Loose rods stiffen the cloth on the underside of the wing and stop it from flapping. Design what holds one rod against the outside of the cloth.

The rod is a tube 8 mm across and 809 mm long, and weighs about 48 g. It runs fore and aft. Measured forward from the rear spar's axis, it lies from x 7 to x 816. At x 823 the covering of the leading edge begins, and behind x 0 the cloth turns up round the spar.

The rod must be free to shift a little as cloth and metal grow differently, but never to come out. At 3.8 g it hangs with 1.8 N. Air flows along it, and grass and spray from the wheels hit it. Nine go on each wing: 1,800 a year.

With under 2 N to hold, a sleeve of the wing's own 0.3 mm cloth is enough. It is light, follows the underside and can be sewn on. I cut it by laser as a flat strip and lay it over a form.

In section it is a low tent. The peak is rounded to 4 mm, the rod's own radius, and is 8 mm high inside, so the rod can't rattle up and down. The sides slope down from it at 40 degrees. At the foot each side has a flat hem of about 7 mm for the stitching, which makes 36 mm overall.

It runs from x 2 to x 821, so the front end stops 2 mm before the leading edge's covering. Both ends are stitched shut on the wing.

Over a rod of 809 mm they can't be: the cloth must come down 8 mm from the top of the rod, and the 5 mm of it past the rod's end doesn't reach. The pocket has hardly any room to grow, so I ask the rod's designer to cut the rod to 769 mm, 20 mm off each end. It then lies from x 27 to x 796, and the 27 mm of cloth without a rod at each end is too short to flap.

That leaves 25 mm of the pocket's cloth past the rod. With the seam 20 mm past the rod's end, √(20² + 8²) = 21.5 mm of it is needed. If the rod shifts 5 mm toward that end, 5 + √(15² + 8²) = 22 mm is needed. So I leave 22 mm of cloth before the seam and 3 mm past it, and the rod still has room to shift.

The pocket is drawn as it comes off the form, open at both ends. Once it is sewn on, its front end is pressed down, with the spare width folded into a pleat, and stitched shut. Then the rod goes in from the rear, and that end is closed in the same way.

The part in OpenSCAD (millimetres):

```openscad
// Batten pocket, drawn upside down: z points down from the wing's cloth and y forward. The origin is at mid-length, 411.5 ahead of the rear spar's axis.

$fn = 96;

CLOTH = 0.3;
LOWER_BATTEN = ["tube", 8, 1];
POCKET_W = 36;
POCKET_X = [2, 821];  // 25 past each end of a 769 mm rod: the ends are pressed down and stitched shut on the wing

r = LOWER_BATTEN[1] / 2;
t = CLOTH;
half = POCKET_W / 2;
slope = 40;
peak = r + r / cos(slope);
foot = peak / tan(slope);
bend = 2 + t;  // radius at the foot, on the wing's side of the cloth
bend_x = foot + bend * tan(slope / 2);

function arc(centre, radius, from, to) =
    let (steps = ceil($fn * abs(to - from) / 360))
    [for (i = [0 : steps])
        let (a = from + (to - from) * i / steps)
        centre + radius * [cos(a), sin(a)]];

// One face of the cloth from left to right, moved outward by out
function cloth_face(out) = concat(
    [[-half, out]],
    arc([-bend_x, bend], bend - out, 270, 270 + slope),
    arc([0, r], r + out, 90 + slope, 90 - slope),
    arc([bend_x, bend], bend - out, 270 - slope, 270),
    [[half, out]]
);

function reversed(points) = [for (i = [len(points) - 1 : -1 : 0]) points[i]];

module batten_pocket() {
    rotate([90, 0, 0])
        linear_extrude(POCKET_X[1] - POCKET_X[0], center = true)
            polygon(concat(cloth_face(0), reversed(cloth_face(t))));
}

batten_pocket();
```
